For a training centre's desk robot we need a rigid hand that suggests workshop trades; it grips nothing. It swings flat against the outside of the upper arm on a 3.96 mm journal, which ends outside in a 45 degree countersunk head of 5 mm diameter that must lie flush, 2 mm above the hand's inner face. A wave spring, 4.5 mm inside and 5.7 mm outside, presses on the inner face with 12 N. The shoulder knob, 9.3 mm across, stands 46 mm from the pivot, and the folded hand must pass it. A careless push puts 10 N sideways on the hand, 16 mm from the pivot. Edges are touched by visitors. The yearly number is 400.

An open spanner says "workshop" and is a plain flat outline, so it is laser cut from 2 mm 6061-T6 with no forming. The jaw opens 13 mm and the head is 25.5 mm wide, which leaves two fingers of 6.25 mm. All corners past the pivot have a 0.8 mm radius, and tumbling takes off the cut edge.

With their corners rounded, the tips reach 30.4 mm past the pivot. Their outer corners swing within 33.5 mm, while the knob's edge begins at 46 − 4.65 = 41.35 mm, so the hand folds past it.

The wrist is 15 mm wide and rounded about the pivot. The 4 mm hole is countersunk to 5.2 mm, which lets the head lie flush. Even across that countersink the push gives 160 / 6.5 = 25 MPa, so 2 mm is ample; the thickness is there for the flush head and for the look.

CAD program (FreeCAD, mm):

```python
"""Hand."""

import math
import FreeCAD as App
import Part
from FreeCAD import Vector

LEAD_IN = 0.3
ARM_T = 2
ARM_END_R = 7.5
HAND_W, HAND_L, WRIST_L = 25.5, 31, 13
JAW_AF, JAW_ROOT, JAW_ANGLE, HAND_R = 13, 15.7, 30, 0.8
RIVET_HEAD_D = 5.2
RIVET_D = 4


def bore(d, depth, top, lead_in=LEAD_IN):
    """A flat-bottomed hole with a lead-in, down from the point top."""
    hole = Part.makeCylinder(d / 2, depth, top - Vector(0, 0, depth))
    if lead_in:
        hole = hole.fuse(Part.makeCone(d / 2, d / 2 + lead_in, lead_in, top - Vector(0, 0, lead_in)))
    return hole


def hand_outline():
    """An open spanner."""
    slope, jaw, side = math.tan(math.radians(JAW_ANGLE)), JAW_AF / 2, HAND_W / 2
    half = [(0, ARM_END_R), (WRIST_L, ARM_END_R), (WRIST_L + (side - ARM_END_R) * slope, side), (HAND_L, side),
            (HAND_L - (side - jaw) * slope, jaw), (JAW_ROOT + jaw * slope, jaw), (JAW_ROOT, 0)]
    points = [Vector(x, y, 0) for x, y in half] + [Vector(x, -y, 0) for x, y in reversed(half[:-1])]
    arm_end = Part.Arc(Vector(0, -ARM_END_R, 0), Vector(-ARM_END_R, 0, 0), Vector(0, ARM_END_R, 0))
    return Part.Face(Part.Wire(Part.makePolygon(points).Edges + [arm_end.toShape()]))


hand = hand_outline().extrude(Vector(0, 0, ARM_T))
corners = [e for e in hand.Edges
           if abs(e.Vertexes[0].Z - e.Vertexes[-1].Z) > ARM_T / 2 and e.CenterOfMass.x > 1]
hand = hand.makeFillet(HAND_R, corners)
hand = hand.cut(bore(RIVET_D, ARM_T, Vector(0, 0, ARM_T), (RIVET_HEAD_D - RIVET_D) / 2))

result = hand
Part.show(result)
```
